At each end of a robot's wall beam a steel block holds the hydraulic buffer that catches a runaway carriage. Design what joins that block to the beam.

Datum is the beam's front face, a 10 mm box wall. Two steel strips, 30 mm thick, are welded along it with a 250 mm gap between them. The block's back face sits 20 mm in front of the beam. The block is 100 mm long and 140 mm high, its middle 73 mm above the lower strip, and four M16 screws come through it at 56 mm along the beam by 100 mm up. The buffer's line is 60 mm in front of the beam, at the height of the block's middle. It pushes outward along the beam with 27 kN; design for 30. The strips end at least 90 mm beyond the block's middle.

The beam is welded before it is painted. 300 a year.

The thin box wall is a poor place for a 30 kN knock, so the pad passes it to the two thick strips. It is a flat S235 plate, 249 mm high, which drops into the 250 mm gap with half a millimetre at each side for welding. With the strips' own welds to the beam beneath its edges it wouldn't lie flat, so the beam's designer is asked to leave these out for 280 mm on the gap's side, from 65 mm outward of the block's middle to 215 mm inward.

The block needs little length, but the welds gain from it, so the plate is 260 mm long: 55 mm outward from the block's middle and 205 mm inward. They have a 5 mm throat, and so 7 mm legs. The block ends only 3 mm above the lower strip, so the lower weld must keep clear of it: it starts 5 mm inward of the block and runs 140 mm to the round corner. The upper one has the full 240 mm between its corners.

The buffer's line lies 176.5 mm below the pad's upper edge, so the lower weld takes 30,000 x 176.5 / 249 = 21,300 N, which is 21,300 / (140 x 5) = 30 MPa. The push also tilts the pad, as it acts 40 mm in front of the welds. If the upper weld alone held that, it would bear 30,000 x 40 / (5 x 240² / 6) = 25 MPa. Even the sum of both, 55 MPa, is far below the 200 MPa or so that a fillet weld in S235 bears.

At 20 mm thick it brings the block to its place and gives the M16 screws 19 mm of thread. To hold the block by friction at 0.15, each must clamp with 30 / 0.15 / 4 = 50 kN. Paint in the joint would creep and let the clamping force go. Before the beam is painted, the pad's face is therefore masked over 104 x 144 mm, 2 mm past the block all round, and the threads are plugged; the bare rim is touched up once the block is on. The block's designer is asked to leave its back and the seats under the screw heads bare.

Laser cutting gives the outline with its 10 mm corners. The four holes are tapped in a jig before welding. The model below is the bare plate; comments in it place the buffer's line, the pad's welds, the break in the strips' welds and the mask.

CAD program (CadQuery, mm):

```python
"""Stop pad, lying on its back: z = 0 is the beam's front face. x = 0 is the block's middle, and -x points outward; y points up, and y = 0 lies 145 above the lower strip."""

import cadquery as cq

GUIDE_Z = (-195, 195)
STRIP_WIDE = 100
RACK_STRIP_WIDE = 140
STOP_Z = -72
STOP_PAD_X, STOP_PAD = (-55, 205), 20  # it leads a knock into both guide strips
STOP_SPOTS = [(-28, -50), (28, -50), (28, 50), (-28, 50)]
STOP_M = 16  # tapped right through, at the thread's outer diameter

# The buffer pushes toward -x at y = -72, 60 in front of the beam. Fillet welds of 5 throat join the pad's front edges to the strips: the lower from x = 55 to 195, the upper from -45 to 195.
# The strips' own welds are left out on the gap's side from x = -65 to 215. For painting, the front is masked from x = -52 to 52 and y = -144 to 0, and the threads are plugged
STOP_PAD_Z = (GUIDE_Z[0] + STRIP_WIDE / 2 + 0.5, GUIDE_Z[1] + STRIP_WIDE / 2 - RACK_STRIP_WIDE - 0.5)

result = (
    cq.Workplane("XY", origin=(STOP_PAD_X[0], STOP_PAD_Z[0], 0))
    .box(STOP_PAD_X[1] - STOP_PAD_X[0], STOP_PAD_Z[1] - STOP_PAD_Z[0], STOP_PAD, centered=False)
    .edges("|Z")
    .fillet(10)
    .faces(">Z")
    .workplane(origin=(0, STOP_Z, STOP_PAD))
    .pushPoints(STOP_SPOTS)
    .hole(STOP_M)
)
```
